Design the gripping ring of a twist lock on a telescopic lamp mast. Heights are from the mouth of the sleeve that holds it.

- It grips a coated steel tube, 26.9 mm outside, against 125 N along the tube, and must let it slide when released.
- The sleeve has a cone, 32.6 mm across at the mouth and 27.6 mm across 10 mm below it, with two opposite grooves to stop the ring from turning. They are 9.3 mm wide at the mouth and 9.1 mm at the cone's lower end, and their floors are about 16.4 mm from the axis.
- A hand collar with a flat inner face pushes it down. That face covers 14 to 17.4 mm from the axis, and is 3 mm above the mouth when the lock is tight. It backs off 1.5 mm to release.
- It must still grip after 2 mm of further travel, for wear and thin tubes.
- Used in rain and dust. 20,000 a year.

The ring must close on the tube, slide on the cone and spring open again. Acetal does all three, and moulds in one straight pull.

It is a wedge 11 mm high with the cone's own taper, from 28.6 to 34.1 mm across. Its top stands 3 mm above the mouth, where the collar meets it; its foot stops 2 mm above the cone's lower end, which is the travel for wear. A slit about 4 mm wide lets it close. Opposite, a 7.5 mm key sits in one of the grooves.

At a friction of 0.2, holding 125 N takes 625 N of squeeze. The cone gives (push + 125) / 0.47, so the collar must push with about 170 N. The load helps, as it draws the wedge down.

The bore is narrowest inside the cone, at 26.9 mm, and drafted both ways from there. A flat on one side, above the mouth, keeps the gate's stub clear of the collar.

CAD program (CadQuery, mm):

```python
"""Lower collet. The mouth of its sleeve is at z = 42, and z points up."""

from math import radians, tan
import cadquery as cq

DRAFT = 0.6  # on mouldings
SLOPE = tan(radians(DRAFT))
OUTER_D = 32
MIDDLE_D = 26.9
LOWER_LOCK = (OUTER_D, MIDDLE_D, 0.9)
SLEEVE_H = 42
COLLET_Z, COLLET_WAIST, COLLET_TOP, COLLET_SLOPE, SLIT_W, KEY_W = 34, 39, 45, 0.25, 4, 7.5


def turned(*points):
    """A ring or disc from its half section (r, z)."""
    return cq.Workplane("XZ").polyline(points).close().revolve(360, (0, 0, 0), (0, 1, 0))


def slab(w, h, r, z, height, taper=0, x=0):
    """A rounded rectangle at z that narrows as it rises, or widens if the taper is negative."""
    less = height * tan(radians(taper))
    start = cq.Sketch().rect(w, h).vertices().fillet(r)
    end = cq.Sketch().rect(w - 2 * less, h - 2 * less).vertices().fillet(r - less)
    return (
        cq.Workplane("XY", origin=(x, 0, z))
        .placeSketch(start, end.moved(cq.Location((0, 0, height))))
        .loft(ruled=True)
    )


def cone_r(big, z):
    """Radius of the cone between sleeve and collet."""
    return big / 2 + 0.3 - (SLEEVE_H - z) * COLLET_SLOPE


def collet_bore(small):
    """Drafted both ways from its waist, which lies inside the cone."""
    side = [(small / 2 + abs(z - COLLET_WAIST) * SLOPE, z) for z in (COLLET_Z, COLLET_WAIST, COLLET_TOP)]
    return turned((0, COLLET_Z), *side, (0, COLLET_TOP))


def make_collet(big, small, depth):
    """A split wedge, keyed in a groove of the sleeve. The collar and the load both press it into the cone."""
    height = COLLET_TOP - COLLET_Z
    body = turned((0, COLLET_Z), (cone_r(big, COLLET_Z), COLLET_Z), (cone_r(big, COLLET_TOP), COLLET_TOP), (0, COLLET_TOP))
    key = slab(4, KEY_W, 1, COLLET_Z, height, -DRAFT, x=big / 2 - 2.3).rotate((0, 0, 0), (0, 0, 1), 90)

    # A flat above the sleeve's mouth sinks the gate's stub, clear of the collar and the cone
    flat_x = [cone_r(big, SLEEVE_H) + (z - SLEEVE_H) * SLOPE for z in (COLLET_Z, COLLET_TOP)]
    flat = (
        cq.Workplane("XZ")
        .polyline([(flat_x[0], COLLET_Z), (big, COLLET_Z), (big, COLLET_TOP), (flat_x[1], COLLET_TOP)])
        .close()
        .extrude(big, both=True)
    )

    bottom = SLIT_W / 2
    top = bottom - height / tan(radians(89))
    slit = (
        cq.Workplane("XZ")
        .polyline([(-bottom, COLLET_Z), (bottom, COLLET_Z), (top, COLLET_TOP), (-top, COLLET_TOP)])
        .close()
        .extrude(big)
    )
    return body.union(key).cut(collet_bore(small)).cut(flat).cut(slit)


result = make_collet(*LOWER_LOCK)
```
